The last bellows on each digit of an air-driven glove must be shut at its outer end. Its neck enters a small mount through a 13.16 mm hole in a 1.1 mm wall. The mount is in two halves, which part at the neck's axis and are screwed together once neck and plug lie in place. Taking the wall's outer face as datum, the neck reaches 5 mm in; its bore is 12.4 mm, and 11.7 mm over the last 2.2 mm, with a 0.4 mm wall. A bead blown into the neck, 14.6 mm across and 1.2 to 3.2 mm from the datum, catches behind the wall and holds the neck against suction. The mount's far wall is closed, with its inner face 12.9 mm from the datum, and the room between is 15.4 mm across, but 13.6 mm over its middle 6 mm. Air acts from -0.6 to +1.3 bar and pushes the part toward the far wall. It is fitted by hand, without glue. 100,000 are needed a year.

Pressure on the 12.4 mm bore pushes outward with 0.13 x 121 mm² = 16 N at most. The simplest support is the mount's far wall, so the plug reaches to within 0.2 mm of it and needs no fixing of its own.

The open end is a spigot. Its 11.5 mm nose slips into the neck, and a 12.74 mm ring stretches the neck's 11.7 mm end by 9% to seal it. Stretched over the ring, that end is about 12.74 + 2 x 0.38 = 13.5 mm across, which just clears the room's 13.6 mm. A 13.3 mm shoulder, 0.28 mm higher than the ring, stops the neck at its full 5 mm depth.

The plug is hollow from the spigot's side, with a 10.2 to 10.4 mm bore. That keeps the walls behind the nose between about 1 and 1.5 mm, which suits injection moulding in ABS; a solid plug would sink and lose its roundness at the seal. The closed end is 1.4 mm thick. The mould parts at the shoulder, so no flash crosses the ring. The ring runs right back to the shoulder, with a little draft, so it draws straight out of its half of the mould. If the spigot fell to 12.48 mm behind it, the ring would have to shrink by 0.26 mm, or 2%, to come out, which ABS hardly bears and the core in the bore prevents.

The part in build123d (millimetres):

```python
"""Tip plug. It shuts the last bellows, and bears on the mount's far wall.
x = 0 is the middle of the 14 mm long mount: the brief's datum is at x = 7, and the bellows lies beyond it, toward +x."""

from build123d import *

TIP_L = 14
WALL = 1.1
INSIDE_R = 0.5
ROOT_D = 13.2
SKIN = 0.4
BORE_D = ROOT_D - 2 * SKIN
NECK_L = 5
SEAL_D = 12.5  # the neck's outside past its bead, as blown: it is narrower there, and seals by its stretch over the spigot
SPIGOT_D, SPIGOT_L, SPIGOT_BORE, COLLAR_D = BORE_D + 0.04, NECK_L + 0.5, 10.4, 13.3  # a spigot reaches through the mount's end wall
NOSE_D = SEAL_D - 2 * SKIN - 0.2  # its tip enters the unstretched neck
BARB = 0.15


def turned(*profile):
    """A round piece about X, from points (x, diameter) or (x, diameter, radius of that corner)."""
    with BuildPart() as piece:
        with BuildSketch() as section:
            Polygon(*[(x, d / 2) for x, d, *_ in profile], align=None)
            for x, d, radius in (point for point in profile if len(point) > 2):
                fillet(section.vertices().sort_by_distance((x, d / 2))[0], radius)
        revolve(axis=Axis.X)
    return piece.part


def spigot(x):
    """The profile of a spigot for a bellows' neck, from its tip over a sealing ring, which stretches the neck's end, back to its shoulder at x."""
    ring = x + 1  # from here it runs back to the shoulder, widening slightly, so that it leaves its half of the mould
    return [(x + SPIGOT_L, NOSE_D), (x + NECK_L, SPIGOT_D - 0.02), (ring + 0.8, SPIGOT_D + 0.04), (ring, SPIGOT_D + 2 * BARB - 0.02), (x, SPIGOT_D + 2 * BARB, 0.1)]


TIP_SHOULDER, TIP_STOP = TIP_L / 2 - NECK_L, WALL + 0.2 - TIP_L / 2
PLUG_BORE = [(TIP_STOP + 1.4, SPIGOT_BORE - 0.2, INSIDE_R), (TIP_SHOULDER + SPIGOT_L, SPIGOT_BORE)]

result = turned(*spigot(TIP_SHOULDER), (TIP_SHOULDER, COLLAR_D), (TIP_STOP, COLLAR_D - 0.2), (TIP_STOP, 0), (PLUG_BORE[0][0], 0), *PLUG_BORE)
```
